- Seat for a squirrel in front of a hanging feeder box; it folds up against the box for packing.
- Seat at least 200 mm wide and 90 mm deep.
- Datum: middle of the underside's rear edge, seat down; y back, z up.
- Box front: floor and side walls end flush at y = 0, from x = -115 to 115. The floor is 15 mm thick, level with the seat's underside at z = 0.
- Two hinges: pins at y = 0, z = 17, centred on x = ±53.75. The underside of their 1 mm leaves is at z = 15. Holes lie 9.5, 11 and 9.5 mm from the pin, 20 mm apart, for 3 × 12 mm screws.
- Folded up, it must stay below the lids, at z = 150, and within 35 mm of the box front.
- Load: 10 N anywhere on the seat, which should stay within 5° of level.
- Rain, sun, frost and gnawing; 5,000 a year.

The seat needs a stop that holds it level, and its own rear edge can be that stop.

- It is a pine board, 230 × 105 × 15 mm, with the grain along its length.
- The rear edge is left square and bears on floor and walls. A load at the front presses the joint together at the bottom and pulls 10 × 105 / 17 = 62 N on the hinges above.
- Even if only a 50 mm strip at one hinge carried the 1,050 N·mm, the bending stress would be 1,050 / 1,875 = 0.6 MPa.
- Folded, the board reaches z = 122, under the lids. As the pin stands 2 mm above the seat, it folds 91° before it meets the box.
- The front corners have a 15 mm radius, and the top edges are rounded 1 mm, except at the rear.
- Six 2 mm pilots, 11.5 mm deep, leave 3.5 mm of wood under the screws.

Outline, pilots and rounded edges are routed in one set-up.

The part in CadQuery (millimetres):

```python
"""Platform. The square rear edge is its stop. Origin: middle of the underside's rear edge."""

import cadquery as cq

BOARD = 15
WIDTH = 230
FLOOR_L = WIDTH - 2 * BOARD
BIN_W = (FLOOR_L - BOARD) / 2
BIN_X = (BIN_W + BOARD) / 2
PLATFORM_D = 105
PLATFORM_R = 15
EDGE_R = 1
PLATFORM_HINGE_HOLES = [(-20, 9.5), (0, 11), (20, 9.5)]
HINGE_PILOT_D, HINGE_PILOT_DEPTH = 2, 11.5
PLATFORM_PILOTS = [(x + u, v) for x in (-BIN_X, BIN_X) for u, v in PLATFORM_HINGE_HOLES]

platform = (
    cq.Workplane("XY")
    .box(WIDTH, PLATFORM_D, BOARD, centered=(True, False, False))
    .translate((0, -PLATFORM_D, 0))
    .edges("|Z and <Y")
    .fillet(PLATFORM_R)
    .faces(">Z")
    .edges("not >Y")
    .fillet(EDGE_R)
    .faces(">Z")
    .workplane(origin=(0, 0, BOARD))
    .pushPoints([(x, -y) for x, y in PLATFORM_PILOTS])
    .hole(HINGE_PILOT_D, HINGE_PILOT_DEPTH)
)

result = platform
```
